Please design the pivot for a small link wire in a prosthetic finger; 1600 a year.

Distances are from the finger's mid-plane, along the pivot. An aluminium cheek has an inner wall from 4.8 to 6.2, a slit from 6.2 to 6.9, and a thin outer wall from 6.9 to 7.3. The wire's flattened eye, 0.6 thick with a 2.0 mm reamed hole, lies in the slit and swings through 88° at every grip. The holes in both walls are yours to size.

The wire pulls or pushes with up to 120 N. Nothing may stand inside 4.8, where motor leads move. The pin can only be fitted from outside. A plastic cap, whose inside is 7.4 and whose outside is 8.1 from the mid-plane, is to snap over the pin's end through a 1.95 mm hole. Sweat and rain reach the joint.

The eye must turn freely while the pin stays fixed, and there is no room for a head or a ring, so I give each wall its own diameter. A 1.52 mm tail is pressed into a 1.5 mm hole in the inner wall until the journal's shoulder meets it. That shoulder sets the depth, and no glue can creep into the eye. The journal is 1.97 mm across and 0.7 mm long. A 2.47 mm collar lies in the outer wall's 2.5 mm hole. It has 0.015 mm of room all round, so it only backs the pin up if the tail tilts or loosens. Until then the tail carries the 120 N alone: its shear is 66 MPa, and its bending, with the eye's middle 0.35 mm from the wall, 122 MPa. Both are little for hardened 420. The aluminium is worse off: behind its chamfer the tail grips over 1.15 mm, and presses on the mouth of its hole with 120 x (4 x 1.15 + 6 x 0.35) / (1.52 x 1.15²) = 400 MPa. Even 7075-T6 yields at about 500, and a load that pulls and pushes can work the pin loose well below that. So the outer wall's hole must be reamed to 2.48 mm instead of 2.5: the collar then has 0.005 mm of room all round, and takes its share as soon as the tail begins to tilt.

The 1.8 mm nose ends at 8.05 mm, with a chamfer that begins at 7.65 mm. The cap's sides are drawn out by hand, 0.25 mm each, until they meet the chamfer, and then spring over it; the cap also keeps the pin captive. All steps are round, so it is a turned part, 3.2 mm long. It is 420 stainless, hardened, because a steel eye rubs on it at every grip.

The model, in build123d:

```python
"""Base pin. Hardened. Its tail is pressed into the cheek up to the journal's shoulder, which leaves the eye free; its collar lies in the thin outer wall's hole, with a little play."""

from build123d import *

BOND = 0.03
AXLE_HEAD = (3.4, 1.3)
PIN_D, SLIT = 2, (6.2, 6.9)
BASE_W = 13.5
GAP_W = 9.6
PIN_NOSE_D = 1.8
TONGUE_W = 14.6
PIN_TAIL_D = 1.5
PIN_PRESS = 0.02
PIN_COLLAR_D = 2.5


def outline(points):
    with BuildSketch() as s:
        with BuildLine():
            Polyline(*points, close=True)
        make_face()
    return s.sketch


def turned(points, axis=Axis.Z):
    """Revolves a half section: (radius, z) about Z, or (x, radius) about X."""
    revolve(Plane.XZ * (points if isinstance(points, Sketch) else outline(points)), axis)


AXLE_TOP = -BASE_W / 2 - AXLE_HEAD[1]
PIN_R = (PIN_D - BOND) / 2
COLLAR_R = (PIN_COLLAR_D - BOND) / 2
TAIL_R = (PIN_TAIL_D + PIN_PRESS) / 2
PIN_START, PIN_END = GAP_W / 2 + 0.05, -AXLE_TOP
BASE_PIN_SECTION = [(0, PIN_START), (TAIL_R - 0.1, PIN_START), (TAIL_R, PIN_START + 0.2), (TAIL_R, SLIT[0]), (PIN_R, SLIT[0]), (PIN_R, SLIT[1]), (COLLAR_R, SLIT[1]), (COLLAR_R, TONGUE_W / 2),
                    (PIN_NOSE_D / 2, TONGUE_W / 2), (PIN_NOSE_D / 2, PIN_END - 0.4), (PIN_NOSE_D / 2 - 0.4, PIN_END), (0, PIN_END)]
points = BASE_PIN_SECTION

with BuildPart() as p:
    turned(points)

result = p.part
```
